Sound-absorbing pad for the inside of a generator's door. 300 a year. It should cover as much of the skin as it can and be at least 40 thick.

Datum: x from the hinge axis, z from the door's mid-height.
- The flat skin runs from x = 2 to 932, 1,277 high, 1.5 thick. Its folded rim reaches 16 inward on all sides.
- The hinge axis lies 12 outside the skin's outer face. As the door swings, the pad must clear the frame's lip at x = 914.
- Window surround: 660 x 344, corner radius 80, centred at x 535, z 184.
- Latch: 150 x 115, centred at x 842, z -88, and over 60 deep. Leave at least 5 round it.
- Hinge nut plates: x 20 to 74, 20 high, at z = ±432.
- With the door shut, a lock's knob behind it, at x 858, z 227, comes within 56 of the skin's inner face.

Acoustic foam, 50 thick and glued to the skin, meets the absorption depth and leaves about 6 to the lock's knob.

The swing sets the width. The pad ends at x = 906, where its inner corner turns on a radius of √(906² + 63.5²) = 908, so it passes the lip at 914 with 6 to spare. The same inset of 26 from the door's edge on all sides clears the folded rim by 10. The pad is then 878 x 1,225.

The window opening is 664 x 348, 2 clear all round. The latch gets a notch of full depth, 10 clear of its plate and open to the pad's edge. Two smaller notches, 55 high, clear the nut plates. The notches have corner radii of 12, which a router leaves anyway and which tear less than sharp corners.

Everything is cut straight through, so a sheet of foam can be routed from one side without a die.

The model, in FreeCAD:

```python
"""Control door lining."""

import FreeCAD as App
import Part
from FreeCAD import Vector

SIDES = (-1, 1)
LINING = 50
NOTCH_R = 12
OPENING_W = 938
OPENING_H = 1285
DOOR_GAP = 4
DOOR_LINING_INSET = 26
DOOR_W, DOOR_H = OPENING_W - 2 * DOOR_GAP, OPENING_H - 2 * DOOR_GAP
HINGE_DZ = 432
HINGE_STRAP = 84
HINGE_STRAP_H = 55
LATCH_X, LATCH_DROP = DOOR_W - 88, 88
LATCH_W = 150
LATCH_H = 115
WINDOW_X, WINDOW_Z, WINDOW_W, WINDOW_H, WINDOW_R = 535, 184, 660, 344, 80


def rounded_block(w, h, r, x, z):
    """A block through the lining, centred on x and z, with its edges along Y rounded."""
    box = Part.makeBox(w, LINING, h, Vector(x - w / 2, 0, z - h / 2))
    return box.makeFillet(r, [e for e in box.Edges if e.BoundBox.YLength > LINING / 2])


DOOR_X0, DOOR_X1 = DOOR_GAP / 2, DOOR_GAP / 2 + DOOR_W


def window(inset):
    return rounded_block(WINDOW_W - 2 * inset, WINDOW_H - 2 * inset, WINDOW_R - inset, WINDOW_X, WINDOW_Z)


def door_lining(latch_z):
    lining = Part.makeBox(
        DOOR_X1 - DOOR_X0 - 2 * DOOR_LINING_INSET,
        LINING,
        DOOR_H - 2 * DOOR_LINING_INSET,
        Vector(DOOR_X0 + DOOR_LINING_INSET, 0, DOOR_LINING_INSET - DOOR_H / 2),
    )
    lining = lining.cut(rounded_block(LATCH_W + 20, LATCH_H + 20, NOTCH_R, LATCH_X, latch_z))
    for s in SIDES:
        lining = lining.cut(rounded_block(2 * HINGE_STRAP, HINGE_STRAP_H, NOTCH_R, 0, s * HINGE_DZ))
    return lining


result = door_lining(-LATCH_DROP).cut(window(-2))
Part.show(result)
```
